A 119.7 mm chromed journal swings in a bronze bush at the outlet of a sludge pump. The bush, 135 mm outside and 120 mm inside, ends flush with the face of its housing, which is 165 mm across. Something must keep it in and carry a wiper of 120 × 130 × 10 mm against the sludge. The housing's face has eight M6 threads, 12 mm deep, equally spaced on a 150 mm circle. Behind the bush sits a pressure seal, and at 45 bar the pair is pushed out with up to 13.5 kN. From the face, the chromed surface runs on for 12 mm. Forty machines a year have one such bearing each.

The part is a ring, so I turn it from S355 and drill it. Zinc plating protects it in the wet.

The wiper has to run on chrome, which ends 12 mm from the face. So its seat, 130 mm across and 10 mm deep, opens toward the housing. The metal left behind it has a 122 mm bore, which clears the journal by 1.15 mm and keeps the wiper in. The rim outside the seat overlaps the bush by 2.5 mm and holds it. The bush's outer edge is square at this end, so 2 mm bears after the seat's 0.5 mm chamfer.

Thickness is 16 mm: 10 for the seat and 6 for the lip behind it. An M6 × 25 screw then has 9 mm of thread. If the bush's press fit held nothing, each of the eight screws would take 1.7 kN, or 84 MPa. The outside is 164 mm, just inside the housing's edge.

CAD program (build123d, mm):

```python
"""Gland ring. It holds the outlet bush and its pressure seal in, and carries the wiper."""

from math import cos, radians, sin
from build123d import *

CLEAR = {3: 3.4, 6: 6.6, 8: 9, 10: 11, 12: 13.5, 16: 17.5, 20: 22, 24: 25}  # ISO 273
FORE = (1, 0, 0)
AFT = (-1, 0, 0)
LEFT = (0, 1, 0)
RIGHT = (0, -1, 0)
UP = (0, 0, 1)


def polar(radius, angle, centre=(0, 0)):
    return centre[0] + radius * cos(radians(angle)), centre[1] + radius * sin(radians(angle))


def circle_of(count, diameter, start=0, centre=(0, 0)):
    return [polar(diameter / 2, start + 360 * i / count, centre) for i in range(count)]


JOURNAL_D = 120
OUTLET_D = 165
GLAND_RING_T = 16
GLAND_RING_SCREWS = circle_of(8, 150, 7.5)
WIPER = (130, 10)


def outline(*corners, mode=Mode.ADD):
    """A polygon in the open sketch. A third number rounds that corner, or chamfers it if negative."""
    points = []
    for before, here, after in zip(corners[-1:] + corners[:-1], corners, corners[1:] + corners[:1]):
        corner = Vector(here[:2])
        if len(here) > 2 and here[2] < 0:
            points += [corner - (Vector(other[:2]) - corner).normalized() * here[2] for other in (before, after)]
        else:
            points.append(corner)
    face = Face(Wire.make_polygon(points))
    for x, y, radius in (c for c in corners if len(c) > 2 and c[2] > 0):
        face = face.fillet_2d(radius, [face.vertices().sort_by_distance((x, y, 0))[0]])
    add(face, mode=mode)


def bore(diameter, depth, *places):
    """Holes in the open part that sink from their places."""
    with Locations(*places):
        Cylinder(diameter / 2, depth, align=(Align.CENTER, Align.CENTER, Align.MAX), mode=Mode.SUBTRACT)


def at(x=0, y=0, z=0, way=UP):
    """A place whose own z points that way. Facing fore, aft or right its own y is up."""
    return Location(Plane((x, y, z), {FORE: LEFT, AFT: RIGHT}.get(way, FORE), way))


def over(place, points, z=0):
    return [place * Pos(x, y, z) for x, y in points]


r, (seat, depth) = JOURNAL_D / 2 + 1, WIPER
with BuildPart() as part:
    with BuildSketch(Plane.XZ):
        outline((seat / 2, 0, -0.5), (OUTLET_D / 2 - 0.5, 0), (OUTLET_D / 2 - 0.5, GLAND_RING_T, -1), (r, GLAND_RING_T), (r, depth), (seat / 2, depth))
    revolve(axis=Axis.Z)
    bore(CLEAR[6], GLAND_RING_T, *over(at(z=GLAND_RING_T), GLAND_RING_SCREWS))

result = part.part
```
